Ten push keys in a stereo's front panel work switches on a board behind it. Datum: x from the centreline, h up from the table, z forward; mm.
- Four panel openings, mirrored about x = 0, clear these outlines by 0.3: (1,197) (19,197) (27,219) (1,219) and (21.2,197) (46,197) (46,219) (29.2,219). Keys end at z 52 to 58.
- Six round openings of 8.6: (-83,213) (-63,213) (-83,200) (-63,200) (63,208.5) (83,208.5). Keys end at z 49 to 53.
- Switch tops lie at z 40.9: at x ±12 and ±35.6, h 209, and 3.4 below each round key's centre.
- Panel bosses for 2.2 screws end at z 42.3, at (-55,230) and (74,230).
- Keep clear of 6.5 posts at (±25,224.5) and (±108,205).
- Travel is 0.4; the return force added to the switch stays under 1 N.
- 100,000 sets a year.

All ten keys are one ABS injection moulding, so two screws place them together. Each cap hangs on a flat arm 1.2 mm thick from a common bar, and the arm is both hinge and return spring.

A large key's arm is about 5 mm wide and 10 mm long, and the switch lies 20 mm from its root. Moving it 0.4 mm takes 0.4 × E × I/2333 = 0.3 N, with E at 2300 MPa. The shortest small arm, 7 mm long and 2 mm wide, takes about 0.6 N. Both sums take the bar as rigid.

A bar as thin as the arms is far from rigid, for it runs 124 mm free between the screw bosses. With a 4 × 1.2 mm section, each newton on the switch line of the large key at x 12 moves the key 7.5 mm by bending the bar and 9.4 mm by twisting it, against 1.4 mm by bending the arm. Moving that key 0.4 mm then takes only 0.4/18.3 = 0.02 N: it hardly springs back, and it drags its neighbours along. The bar and its two side legs are therefore 4 mm thick. They grow toward the panel, whose inside lies at z 46 or further forward, and end at z 45.1. Within 4 mm of each screw's centre they stay 1.2 mm thick, to clear the bosses. With these thin necks counted, each newton moves the same key 0.5 mm by bending the bar and 0.7 mm by twisting it. Moving it 0.4 mm takes 0.4/2.6 = 0.15 N, and its neighbours follow by less than 0.15 mm. The thick bar cools slowest in the mould and may sink, but it is out of sight.

The backs of the keys lie at z 41.1, which leaves 0.2 mm before the switches. The weight of the large caps would twist a 1.2 mm bar and use up that gap; with the 4 mm bar no key rests on its switch. Caps are cored to 1.2 mm side walls. Each large key has a rib across its back, 1.1 mm thick where it presses the switch; the round ones press with their rims. The large keys are bevelled at the foot.

The part in build123d (millimetres):

```python
"""Transport keys."""

from functools import cache
from build123d import *

CUT, KEEP = Mode.SUBTRACT, Mode.INTERSECT
HEIGHT = 390
FOOT_H = 8
SMALL_CLEAR = 2.5
FACE = 58
BOW = 2400
TIERS = FOOT_H, 104, 187, 268, 330, HEIGHT
GROOVE, BULGE, LOWER_BEVEL, UPPER_BEVEL = 11, 2.5, 9, 11
DIAL_X = 136
DIAL_H = 224
DIAL_D = 48
BASS = (-101, 245)
SOURCE_H, KEY_BEVEL = 240.5, (196, 206)  # the large transport keys are bevelled at their feet
BOARD_FACE = 35.9
SWITCH_H = 5
KEY_BACK = BOARD_FACE + SWITCH_H + 0.2
ARM_T = 1.2
ARM_W = 2
CAP_WALL = 1.2
BAR_T = 4  # the bar and its legs must hardly yield when a key is pressed
BOSS_ROOM = 8  # round each screw they stay as thin as the arms


def rect(x0, x1, y0, y1, r=0):
    return polygon([(x0, y0), (x1, y0), (x1, y1), (x0, y1)], r)


def polygon(corners, r=0):
    with BuildSketch() as sketch:
        Polygon(*corners, align=None)
        if r:
            fillet(sketch.vertices(), r)
    return sketch.sketch


def strip(a, b, width):
    across = (b - a).normalized().cross(Vector(0, 0, width / 2))
    return polygon([a + across, b + across, b - across, a - across])


def disc(d, x=0, y=0):
    with BuildSketch() as sketch:
        with Locations((x, y)):
            Circle(d / 2)
    return sketch.sketch


def grown(shape, by):
    with BuildSketch() as sketch:
        add(shape)
        if by:
            offset(amount=by, kind=Kind.INTERSECTION)
    return sketch.sketch


def prism(shape, start, end, draft=0, mode=Mode.ADD):
    """Extrudes the shape from z = start to z = end; it narrows on the way by the draft."""
    way = Vector(0, 0, end - start)
    solid = Solid.extrude(Pos(0, 0, start) * shape.face(), way)
    if draft:
        walls = [face for face in solid.faces() if abs(face.normal_at().Z) < 0.5]
        solid = solid.draft(walls, Plane((0, 0, start), z_dir=way), draft)
    add(solid, mode=mode)


def bowed(profile, radius):
    """Sweeps a (height, forward) profile across the front on a bow."""
    axis, reach = Axis((0, 0, -radius), (0, 1, 0)), 11400 / radius
    with BuildPart() as body:
        revolve((Plane.YZ * profile).rotate(axis, -reach), axis, 2 * reach)
    return body.part


@cache
def tiers(sunk=0):
    """All that lies behind the five tiers' faces, moved back by sunk."""
    if sunk:
        return Pos(0, 0, -sunk) * tiers()
    root, edge = FACE - GROOVE, FACE - BULGE
    with BuildSketch() as profile:
        with BuildLine():
            for low, high in zip(TIERS, TIERS[1:]):
                Line((low, root), (low + LOWER_BEVEL, edge))
                Bezier((low + LOWER_BEVEL, edge), ((low + high) / 2, FACE + BULGE), (high - UPPER_BEVEL, edge))
                Line((high - UPPER_BEVEL, edge), (high, root))
            Polyline((HEIGHT, root), (HEIGHT, -20), (FOOT_H, -20), (FOOT_H, root))
        make_face()
    return bowed(profile.sketch, BOW)


def behind_face(shape, start, sunk, draft=0):
    """A prism from start forward that ends sunk behind the tiers' faces."""
    with BuildPart() as body:
        prism(shape, start, FACE + 14, draft)
        add(tiers(sunk), mode=KEEP)
    return body.part


def round_key(x, h, d, proud, anchor):
    """A key is its outline, how far it stands proud, the anchors of its arms and the places of its switches."""
    away = (d - CAP_WALL) / 2 if d < 10 else 0  # a small key presses with its rim
    return disc(d, x, h), proud, [anchor], [(x, h - away if anchor[1] >= h else h + away)]


def long_key(x, h, w, high, r, proud, bar):
    return rect(x - w / 2, x + w / 2, h - high / 2, h + high / 2, r), proud, [(x, bar)], [(x, h)]


def dial_key(region, anchor, switch):
    with BuildSketch() as key:
        Circle(DIAL_D / 2 - 4)
        add(polygon(region), mode=KEEP)
        if switch[1] > 0:
            Circle(14, mode=CUT)
        fillet(key.vertices(), 2)
    there = Vector(-DIAL_X, DIAL_H)
    return Pos(there) * key.sketch, 1, [tuple(there + anchor)[:2]], [tuple(there + switch)[:2]]


def transport_key(corners, s):
    corners = [(s * x, h) for x, h in corners][::s]
    x = sum(x for x, _ in corners) / 4
    return polygon(corners, 2), 0, [(x, 231)], [(x, 209)]


KEY_SETS = {  # keys, bars, screws
    "Disc keys": ([*[long_key(28.5 * i, 369.5, 25, 5, 2.4, 1, 383) for i in range(-2, 3)],
                   round_key(107, 370, 8, 1, (107, 383)), long_key(140.5, 370, 37, 7, 2, 1, 383)],
                  [(-85, 158, 381.5, 385), (-85, -79, 368, 385), (81, 87, 368, 385)], [(-82, 371), (84, 371)]),
    "Power keys": ([round_key(-149, 293, 14, 1, (-149, 316)), *[round_key(x, 299, 8, 1, (x, 316)) for x in (-121, -102, -89)]],
                   [(-152, -86, 313, 319)], [(-136, 316), (-96, 316)]),
    "Timer keys": ([round_key(106, 305.5, 8, 1, (106, 290)), *[long_key(x, 305.5, 17.5, 7, 2, 1, 290) for x in (129, 148.5)]],
                   [(103, 160, 287, 293)], [(135, 290), (156, 290)]),
    "Tone keys": ([dial_key([(0, 2), (16, 30), (-16, 30)], (0, 32), (0, 17)),
                   dial_key([(-1.2, 0), (-18.2, 30), (-30, 30), (-30, -5), (-1.2, -5)], (-16, 32), (-19, 4)),
                   dial_key([(1.2, 0), (1.2, -5), (30, -5), (30, 30), (18.2, 30)], (16, 32), (19, 4)),
                   dial_key([(-30, -7.5), (-30, -30), (30, -30), (30, -7.5)], (-30, -13), (0, -13)),
                   round_key(*BASS, 6, 1, (-84, BASS[1]))],
                  [(-168, -82, 253, 259), (-168, -164, 208, 259), (-86, -82, 242, 259)], [(-144, 256), (-98, 256)]),
    "Source keys": ([long_key(31 * (i - 1.5), SOURCE_H, 28, 9, 2, 0.5, 256) for i in range(4)],
                    [(-50, 50, 253, 259)], [(-31, 256), (31, 256)]),
    "Transport keys": ([*[transport_key(corners, s) for s in (-1, 1) for corners in
                          ([(1, 197), (19, 197), (27, 219), (1, 219)], [(21.2, 197), (46, 197), (46, 219), (29.2, 219)])],
                        *[round_key(x, 213, 8, -4.5, (x, 231)) for x in (-83, -63)],
                        *[round_key(x, 200, 8, -5, (bar, 200)) for x, bar in ((-83, -101), (-63, -50))],
                        *[round_key(x, 208.5, 8, -5, (x, 231)) for x in (63, 83)]],
                       [(-103, 86, 229, 233), (-103, -99, 198, 233), (-52, -48, 198, 233), (-58, -52, 227, 233), (71, 77, 227, 233)], [(-55, 230), (74, 230)]),
    "Volume key": ([(disc(DIAL_D - 8, DIAL_X, DIAL_H), 2, [(DIAL_X + s * 30, DIAL_H) for s in (-1, 1)], [(DIAL_X, DIAL_H + s * 14) for s in (-1, 1)])],
                   [(DIAL_X + s * 30 - 3, DIAL_X + s * 30 + 3, DIAL_H - 4, DIAL_H + 29) for s in (-1, 1)] + [(DIAL_X - 33, DIAL_X + 33, DIAL_H + 23, DIAL_H + 29)],
                   [(DIAL_X + s * 30, DIAL_H) for s in (-1, 1)]),
}


def make_keys(keys, bars, screws, clear=SMALL_CLEAR, bevel=None):
    with BuildPart() as part:
        with BuildSketch(Plane.XY.offset(KEY_BACK)):  # bars and springy arms
            for bar in bars:
                add(rect(*bar))
            for shape, _, anchors, _ in keys:
                width = max(ARM_W, shape.bounding_box().size.X / 5) if len(anchors) == 1 else ARM_W
                for anchor in anchors:
                    add(strip(Vector(anchor), shape.face().center(), width))
            with Locations(*screws):
                Circle(clear / 2, mode=CUT)
        extrude(amount=ARM_T)
        add([behind_face(shape, KEY_BACK, -proud, 1) for shape, proud, _, _ in keys])
        if bevel:
            add(bevel, mode=CUT)
        for shape, proud, _, switches in keys:  # cored from behind, with a rib over the switch
            box, x = shape.bounding_box(), switches[0][0]
            with BuildPart(mode=CUT):
                add(behind_face(grown(shape, -CAP_WALL), KEY_BACK, 1.5 - proud, 1))
                if bevel:
                    add(Pos(0, 0, -1.6) * bevel, mode=CUT)
                if box.size.X > 12:
                    prism(rect(x - 0.8, x + 0.8, box.min.Y, box.max.Y), FACE + 12, KEY_BACK, 0.5, CUT)
    return part.part


low, high = KEY_BEVEL

keys, bars, screws = KEY_SETS["Transport keys"]

with BuildPart() as transport_keys:
    add(make_keys(keys, bars, screws, bevel=bowed(polygon([(low, FACE - 5.5), (high, FACE - 0.5), (high, FACE + 2), (low, FACE + 2)]), BOW)))
    with BuildPart():
        for bar in bars[:3]:  # the common bar and its two legs, without the screws' pads
            prism(rect(*bar), KEY_BACK + ARM_T, KEY_BACK + BAR_T, 1)
        with Locations(*screws):
            prism(disc(BOSS_ROOM), KEY_BACK, FACE, mode=CUT)

result = transport_keys.part
```
